Visitors see one dark face on this guide robot, with the screen in it. The piece in question covers the joints round the screen.

- It lies in a recess with a flat floor, 2 mm deep, and is held by 0.5 mm foam tape all over. The recess is 385 x 821 mm with round ends; its outline is supplied.
- From the middle of the face: the lit screen is 296.5 x 527 mm, centred. Its touch glass, 315 x 545 mm, lies level with the recess floor and must be sealed all round.
- A camera looks out 344 mm above the middle and needs 8 mm.
- A lit crescent, 300 mm wide, shows between 349 and 388 mm below the middle on the centreline; its tips rise to 287 mm below. Its outline is supplied.
- The face is touched, knocked and wiped wet every day.
- 300 a year.

A flat piece with a free outline and no tool cost points to sheet, cut on a CNC router. I choose 2 mm black polycarbonate with a hard coat: it doesn't shatter when knocked, and the coat stands daily wiping. A laser is no choice here: it scorches the edge of polycarbonate, and leaves soot that rubs off and heat stress that can craze under cleaning agents. The router leaves a clean edge, and a 3 mm cutter gets into the window's 2 mm corners.

The outline is 384 x 820 mm, about 0.6 mm inside the recess. On its tape the panel stands 0.5 mm proud of the surround.

The window is 298.5 x 529 mm, 1 mm clear of the lit area on each side. It therefore laps the touch glass by about 8 mm all round, and the tape on that lap is the seal. The camera's hole is 8 mm, and the crescent is cut to its true shape.

The narrowest strips run round the crescent. They stay above 20 mm wide, enough to handle the panel before it is bonded and to hold tape.

The part in FreeCAD (millimetres):

```python
"""Front panel."""

import math

import FreeCAD as App
import Part
from FreeCAD import Vector

PANEL_QUARTER = [(192, 0), (191, 100), (186, 200), (173, 290), (150, 341), (112, 376), (60, 401), (0, 410)]
PANEL_T = 2


def panel_outline():
    """The panel's edge."""
    half = PANEL_QUARTER + [(-x, y) for x, y in PANEL_QUARTER[-2::-1]]
    edge = Part.BSplineCurve()
    edge.interpolate(
        Points=[Vector(x, y, 0) for x, y in half + [(x, -y) for x, y in half[-2:0:-1]]],
        PeriodicFlag=True,
    )
    points = edge.discretize(Number=65)[:64]  # evenly spaced along the edge
    outline = Part.BSplineCurve()
    outline.interpolate(Points=points, PeriodicFlag=True, Parameters=[float(k) for k in range(65)])
    return Part.Wire([outline.toShape()])


SCREEN = (296.5, 527)
SCREEN_PLAY = 1  # round the lit area, in the panel's window
SMILE_TOP, SMILE_BOTTOM = (-156, 193), (-222, 166)  # the crescent's arcs: centre up the panel, radius
SMILE_TIP_R = 5.5
FACE_LENS_UP, FACE_LENS_D = 344, 8


def smile():
    """The crescent, with its tips rounded."""
    top, bottom = Vector(0, SMILE_TOP[0], 0), Vector(0, SMILE_BOTTOM[0], 0)

    # centre of the right tip's arc, inside the lower circle and outside the upper one
    to_bottom = SMILE_BOTTOM[1] - SMILE_TIP_R
    to_top = SMILE_TOP[1] + SMILE_TIP_R
    apart = top.y - bottom.y
    up = (to_bottom**2 - to_top**2 + apart**2) / (2 * apart)
    tip = Vector(math.sqrt(to_bottom**2 - up**2), bottom.y + up, 0)

    # where the tip's arc starts, its middle and where it ends
    outward = (tip - bottom).normalize()
    inward = (top - tip).normalize()
    outer = tip + outward * SMILE_TIP_R
    middle = tip + (outward + inward).normalize() * SMILE_TIP_R
    inner = tip + inward * SMILE_TIP_R
    left_outer, left_middle, left_inner = [Vector(-p.x, p.y, 0) for p in (outer, middle, inner)]

    arcs = [
        Part.Arc(left_outer, Vector(0, SMILE_BOTTOM[0] - SMILE_BOTTOM[1], 0), outer),
        Part.Arc(outer, middle, inner),
        Part.Arc(inner, Vector(0, SMILE_TOP[0] - SMILE_TOP[1], 0), left_inner),
        Part.Arc(left_inner, left_middle, left_outer),
    ]
    return Part.Face(Part.Wire([arc.toShape() for arc in arcs]))


panel = Part.Face(panel_outline()).extrude(Vector(0, 0, PANEL_T))

width, height = [size + 2 * SCREEN_PLAY for size in SCREEN]
window = Part.makeBox(width, height, PANEL_T, Vector(-width / 2, -height / 2, 0))
window = window.makeFillet(2, [e for e in window.Edges if e.BoundBox.ZLength > PANEL_T / 2])

lens = Part.makeCylinder(FACE_LENS_D / 2, PANEL_T, Vector(0, FACE_LENS_UP, 0))

panel = panel.cut(window)
panel = panel.cut(smile().extrude(Vector(0, 0, PANEL_T)))
panel = panel.cut(lens)

result = panel
Part.show(result)
```
